A tower hangs from a round steel flange on two feet; this is the one on the +y side. Datum: flange axis, z = 0 on the flange's air face.

The flange has M8 threads at x = −90, −50, −10 and 30, y = 80, used with 16 mm washers. Its port bolts stand on a 284 mm circle every 11.25° from the x axis; their 16 mm washers must stay free. A gusset 16 mm thick stands on the foot at z = 34, from y = 52 to 68 and x = −111 to 35; its +x edge slopes back from there to x = −82.5 at z = 390. In its lower face are M6 threads at x = −86, −36, 14 and slip-fit 6 mm dowel holes 9 mm deep at x = −70, −2, all at y = 60.

A back plate decides where the gusset stands, so the foot must be able to shift a little before it is tightened. It carries 600 N along z. Mass matters. 300 a year.

With 600 N to carry and mass to save, the foot is milled from 6061-T6 as an angle: a 16 mm sole, 152 mm long, and an upstand 16 mm thick and 34 mm high right under the gusset. The bolts pull 12 mm outside the upstand, so the sole bends with 600 × 12 / (152 × 16²/6) = 1.1 MPa. Strength does not decide the thickness.

The bolt holes are 9 mm for M8, which gives half a millimetre of shift each way, and there are no dowels to the flange. The gusset does get two pressed 6 mm dowels, and three M6 screws from below with heads sunk 7 mm.

A square rear corner would foul the port bolts. It is clipped by 24 × 28 mm, which leaves about 4.5 mm to their washers. The 4 mm fillet at the upstand ends just where the M8 washers begin.

The model, in CadQuery:

```python
"""Rear foot. The origin lies on the flange's air face at x = -111, y = 68 from the flange axis; the axes run as the flange's."""

import cadquery as cq

CLEARANCE = {6: 6.6, 8: 9}
COUNTERBORE = {6: 11}
KNIFE_DEPTH = 0.7
KNIFE_BITE = 0.3
GASKET_T = 2
GASKET_PROUD = GASKET_T - KNIFE_DEPTH - KNIFE_BITE
BASE_T = 25
PEDESTAL_T = 17
FLANGE_GAP = 53
PEDESTAL_TOP = GASKET_PROUD + PEDESTAL_T
BASE_Z = PEDESTAL_TOP + FLANGE_GAP
BASE_TOP = BASE_Z + BASE_T
TOWER_BACK, TOWER_HALF, TOWER_TOP = -111, 68, 486
FOOT_L, FOOT_T, FOOT_H, FOOT_TOE, FOOT_CLIP, FOOT_FILLET, FOOT_CORNER = 152, 16, 34, 28, 24, 4, 3
FOOT_BOLT_X = -90
FOOT_BOLT_Y = 80
FOOT_BOLT_PITCH = 40
FOOT_BOLTS = 4
GUSSET_TOP_W = 28.5
GUSSET_T = 16
GUSSET_Z = BASE_TOP + FOOT_H
GUSSET_H = TOWER_TOP - GUSSET_Z
TAPER = (FOOT_L - GUSSET_TOP_W) / (GUSSET_H + FOOT_H - FOOT_T)
GUSSET_W = GUSSET_TOP_W + TAPER * GUSSET_H

# the underside's workplane has its y axis along -y
foot_bolts = [(FOOT_BOLT_X + k * FOOT_BOLT_PITCH - TOWER_BACK, TOWER_HALF - FOOT_BOLT_Y) for k in range(FOOT_BOLTS)]
gusset_screws = [(x - TOWER_BACK, GUSSET_T / 2) for x in (-86, -36, 14)]
gusset_dowels = [(x - TOWER_BACK, -GUSSET_T / 2) for x in (-70, -2)]


def foot():
    """The rear foot's body, without its holes."""
    section = (
        cq.Workplane("YZ")
        .polyline([(FOOT_TOE, 0), (-GUSSET_T, 0), (-GUSSET_T, FOOT_H), (0, FOOT_H), (0, FOOT_T), (FOOT_TOE, FOOT_T)])
        .close()
        .extrude(FOOT_L)
        .edges(cq.selectors.NearestToPointSelector((FOOT_L / 2, 0, FOOT_T)))
        .fillet(FOOT_FILLET)
    )
    # the clipped corner clears the chamber bolts
    plan = (
        cq.Workplane("XY")
        .polyline([(0, 0), (FOOT_CLIP, FOOT_TOE), (FOOT_L, FOOT_TOE), (FOOT_L, -GUSSET_T), (0, -GUSSET_T)])
        .close()
        .extrude(FOOT_H)
        .edges("|Z")
        .edges(">X and >Y")
        .fillet(FOOT_CORNER)
    )
    # the gusset's slope runs on down the upstand
    slope = (
        cq.Workplane("XZ")
        .polyline([(FOOT_L, FOOT_T), (FOOT_L, FOOT_H), (GUSSET_W, FOOT_H)])
        .close()
        .extrude(GUSSET_T, both=True)
    )
    return section.intersect(plan).cut(slope)


result = (
    foot()
    # foot bolts and gusset screws, from below
    .faces("<Z").workplane(origin=(0, 0, 0))
    .pushPoints(foot_bolts).hole(CLEARANCE[8])
    .faces("<Z").workplane(origin=(0, 0, 0))
    .pushPoints(gusset_screws).cboreHole(CLEARANCE[6], COUNTERBORE[6], 7)
    # gusset dowels, from above: reamed, with a pilot that runs 1 deeper
    .faces(">Z").workplane(origin=(0, 0, 0))
    .pushPoints(gusset_dowels).cskHole(6 - 0.01, 6 + 0.8, 90, depth=8)
    .faces(">Z").workplane(origin=(0, 0, 0))
    .pushPoints(gusset_dowels).hole(6 - 0.2, depth=8 + 1)
)
```
